This arm holds the left front wheel of a robotic mower from its outer side and turns with a vertical steering stem. The datum is the wheel's centre: x outward, z up, in mm.

- Stem: on the z axis, hollow, with a knurled 17.03 mm spigot, 16 long, pressed in from above. Its collar rests at z 95.
- Wheel: 116 across, its tyre 82 wide.
- Axle: 12 mm, fixed, its shoulder at x 49. It has flats 10 apart, facing up and down, and an M12 end for a 6 mm nut.
- A 4 mm motor lead leaves the axle's end, joins a plug 9 × 38, and goes up the stem. It must be reachable from outside, behind a cover.
- The chassis floor is at z 84, with a 46 mm recess round the stem. A stop wall hangs to z 71 at 38 to 41 from the stem, 48° either side of −x. The arm must swing 90° each way before it meets it.
- Loads at the ground: 167 N up with 117 N sideways. Axle torque: 3 N m.
- Outdoors; 4,000 a year.

The wheel is held on one side only, and its lead must pass inside. That suggests a hollow hook, open outward. Die-cast A380 gives the shape in one shot, stiff enough for a pressed stem, and is powder-coated against the weather.

The upright is a box 45 × 108 mm, open at x 77, where the core draws out. Its 3.5 mm inner wall takes the axle in a hole with flats. At 3 N m these press on it with about 120 MPa at their edges, before the nut's friction helps.

A hollow beam crosses the tyre with about 4 mm of clearance and ends in a 27 mm boss. Next to the boss the worst load gives 17.6 N m / 1,230 mm³ = 14 MPa. The beam is high enough to meet the stop wall, and its top at z 80 clears the floor by 4 mm. Only the boss stands higher, in the recess.

The stem's hole is cored small, with draft, then reamed to 17 mm, since a press fit needs a true bore. Counterbored holes in the front and rear walls take the cover's screws.

CAD program (CadQuery, mm):

```python
"""Left arm."""

import math
import cadquery as cq

WALL = 3  # of the hollow beam
DRAFT = 1.5
SMALL = dict(d=2.9, head=5.5, high=2.4, pilot=2.3, clear=3.5, boss=6)
FRONT_R = 58
BEARING_Z = (155, 177)
ARM_X = (49, 77)
ARM_Y = -5
ARM_Z = 26
ARM_SIZE = (45, 108)
ARM_CORNER = 7.5
ARM_WALL = 3.5
ARM_SCREW, ARM_BOSS = (70, -18), 27
STEM_D = 17
STEM_COLLAR = (21, 2)
STEM_SEAT = BEARING_Z[0] - STEM_COLLAR[1] - FRONT_R


def lean(height, draft=DRAFT):
    return abs(height) * math.tan(math.radians(draft))


def rounded(width, length, radius, at):
    """A rectangle with round corners, about a point (y, z, x) of the YZ plane."""
    return cq.Sketch().rect(width, length).vertices().fillet(radius).moved(cq.Location(at))


def slab(width, length, radius, x0, x1, draft=DRAFT):
    """A rounded block of the given size at x0 that narrows toward x1."""
    less = lean(x1 - x0, draft)
    return (
        cq.Workplane("YZ")
        .placeSketch(
            rounded(width - 2 * less, length - 2 * less, radius - less, (ARM_Y, ARM_Z, x1)),
            rounded(width, length, radius, (ARM_Y, ARM_Z, x0)),
        )
        .loft(ruled=True)
    )


def arm_beam(depth):
    """The hollow beam over the tyre."""
    inner, outer = depth - ARM_BOSS / 2 - 3.5, ARM_X[1]
    radius = 5 - depth * 0.8
    return (
        cq.Workplane("YZ")
        .placeSketch(
            rounded(ARM_BOSS + 6 - 2 * depth, 15.4 - 2 * depth, radius, (-1, 70, inner)),
            rounded(ARM_SIZE[0] - 1.6 - 2 * depth, 19.4 - 2 * depth, radius, (ARM_Y, 70, outer)),
        )
        .loft(ruled=True)
    )


def arm_screw_holes():
    """The counterbored holes for the cover screws in the arm's front and rear walls."""
    x, z = ARM_SCREW
    middle = cq.Workplane("XZ", origin=(x, ARM_Y, z))
    heads = (
        middle.workplane(offset=ARM_SIZE[0] / 2 - 1.8)
        .circle(7.6 / 2)
        .extrude(10, taper=-2)
        .mirror("XZ", (0, ARM_Y, 0), union=True)
    )
    return middle.circle(SMALL["clear"] / 2).extrude(40, both=True).union(heads)


inner, outer = ARM_X

boss = (
    cq.Workplane("XY", origin=(0, 0, 76))
    .circle(ARM_BOSS / 2 + lean(STEM_SEAT - 76, 2))
    .extrude(STEM_SEAT - 76, taper=2)
)
flatted_hole = (
    cq.Workplane("YZ", origin=(inner - 1, 0, 0))
    .circle(12.3 / 2)
    .extrude(6)
    .intersect(cq.Workplane("XY").box(180, 20, 10.2))
)
stem_hole = cq.Workplane("XY", origin=(0, 0, 72)).circle(STEM_D / 2).extrude(STEM_SEAT - 72)

result = (
    slab(*ARM_SIZE, ARM_CORNER, outer, inner)
    .union(arm_beam(0))
    .union(boss)
    .cut(slab(ARM_SIZE[0] - 6, ARM_SIZE[1] - 6, ARM_CORNER - 2.5, outer, inner + ARM_WALL, 2.5))
    .cut(arm_beam(WALL))
    .cut(flatted_hole)
    .cut(arm_screw_holes())
    .cut(stem_hole)
)
```
